- Covers the place where the leads enter a small stepper motor, and guides their protective sleeve along the motor's side.
- Datum: the motor's rear end and the centre line of its 42.3 mm wide side.
- Motor: two M2 threads, 4.5 deep, 15.2 apart and 6.5 from the rear end. The leads enter on the centre line, 8 mm from the rear end, over a width of 5 mm.
- Sleeve: 6 mm across, lying on the side and running forward on one of the two motors in each machine that carry this cap. On the other it ends on the neighbouring side, and the four leads, 1.2 mm thick, come bare round the corner and in at the cap's front.
- Load: a hand brushing past; the cable's pull is taken by a tie elsewhere.
- Moves with the polishing head in oil and dust.
- Needed: 600 a year, two for each machine.

At 600 a year a mould for such a small cover would hardly pay, so it is milled from 6061, tumbled and anodised.

The sleeve sets the height. A channel 6.4 mm wide and 6.3 mm deep takes it with a little room, and 1.2 mm of roof above makes the cap 7.5 mm high. The channel is closed at the rear and open at the front, where the sleeve leaves along the motor, or the four bare leads come in.

The screws stand either side of the channel, which leads to a width of 21 mm. Their heads sit in 2.5 mm counterbores. An M2 × 8 screw then passes 5 mm of cap and holds in 3 mm of the motor's thread.

The cap is 17 mm long. A 2.8 mm bevel takes the hard edge off its rear end, where a hand meets it first.

The part in build123d (millimetres):

```python
"""Lead cap. y runs forward from its rear edge, which lies 1 mm ahead of the motor's rear end; z = 0 lies on the motor's side."""

import functools
from typing import NamedTuple
from build123d import *

CLEARANCE = {2: 2.4, 2.5: 2.9, 3: 3.4, 4: 4.5, 5: 5.5, 8: 9}
COUNTERBORE = {2: 4.2, 2.5: 5, 3: 6, 4: 7.5, 8: 15}
LEAD_CAP = (21, 17, 7.5)
LEAD_CAP_SCREWS = [(-7.6, 5.5), (7.6, 5.5)]
LEAD_CAP_BEVEL = 2.8
SLEEVE = 6
DOWN = (0, 0, -1)


class Bore(NamedTuple):
    kind: str  # drill, through, flat, ream, bore, tap or sink
    at: tuple
    way: tuple
    d: float
    depth: float
    drilled: float = 0  # of a blind tapped or reamed hole
    lead: float = 0
    pitch: float = 0


class Notes:
    holes, outside, inside = [], [], []


def piece(build):
    """Builds a piece once, and notes its holes and outline on the function."""
    @functools.wraps(build)
    @functools.cache
    def make():
        Notes.holes, Notes.outside, Notes.inside = [], [], []
        part = build()
        make.holes, make.outside, make.inside = Notes.holes, Notes.outside, Notes.inside
        return part
    return make


def along(at, way, x_dir=None):
    """The place of something whose z runs this way."""
    return Plane(origin=at, z_dir=way, x_dir=x_dir).location


def span(x0, x1, y0, y1, r=0, mode=Mode.ADD):
    """A rectangle by its sides."""
    with Locations(((x0 + x1) / 2, (y0 + y1) / 2)):
        RectangleRounded(x1 - x0, y1 - y0, r, mode=mode) if r else Rectangle(x1 - x0, y1 - y0, mode=mode)


def slab(x0, x1, y0, y1, z0, z1, mode=Mode.ADD):
    """A box by its faces."""
    with Locations(((x0 + x1) / 2, (y0 + y1) / 2, (z0 + z1) / 2)):
        Box(abs(x1 - x0), abs(y1 - y0), abs(z1 - z0), mode=mode)


def half_section(points):
    """The sketch of a round piece, from its (radius, z) corners."""
    with BuildSketch(Plane.XZ) as section:
        Polygon(*[p for p, q in zip(points, [None, *points]) if p != q], align=None)
    return section.sketch


def sink(kind, spots, way, d, depth, drilled=0, lead=0, pitch=0):
    core = {"tap": d - pitch, "ream": d - 0.2}.get(kind, d) / 2
    wall = [(d / 2 + lead, -0.01), (d / 2 + lead, 0), (d / 2, lead), (d / 2, depth)] if kind != "sink" else [(d / 2, -0.01), (d / 2, 0), (d / 2 - depth, depth)]
    floor = [(core, depth), (core, drilled)] if drilled else []
    point = max(depth, drilled) + (0.3 * 2 * core if kind == "drill" or kind == "tap" and drilled else 0)
    with BuildPart(mode=Mode.PRIVATE) as cutter:
        revolve(half_section([(0, -0.01), *wall, *floor, (0, point)]), Axis.Z)
    add([along(at, way) * cutter.part for at in spots], mode=Mode.SUBTRACT)
    Notes.holes += [Bore(kind, tuple(at), tuple(way), d, depth, drilled, lead, pitch) for at in spots]


def drill(spots, way, d, depth, through=True, lead=0):
    sink("through" if through else "drill", spots, way, d, depth, lead=lead)


def spot_face(spots, way, d, depth, lead=0):
    sink("flat", spots, way, d, depth, lead=lead)


def screw_hole(spots, way, m, depth, sunk=0):
    """A clearance hole, counterbored if sunk is given."""
    if sunk:
        spot_face(spots, way, COUNTERBORE[m], sunk)
    drill(spots, way, CLEARANCE[m], depth)


def on(points, z, about=(0, 0)):
    return [(about[0] + x, about[1] + y, z) for x, y in points]


@piece
def make_lead_cap():
    wide, long, high = LEAD_CAP
    with BuildPart() as cap:
        slab(-wide / 2, wide / 2, 0, long, 0, high)
        chamfer(cap.edges().filter_by(Axis.X).group_by(Axis.Z)[-1].sort_by(Axis.Y)[0], LEAD_CAP_BEVEL)
        with BuildSketch():
            span(-SLEEVE / 2 - 0.2, SLEEVE / 2 + 0.2, 4.5, long + 5, 2.2)
        extrude(amount=SLEEVE + 0.3, mode=Mode.SUBTRACT)
        screw_hole(on(LEAD_CAP_SCREWS, high), DOWN, 2, high, sunk=2.5)
    return cap.part


result = make_lead_cap()
```
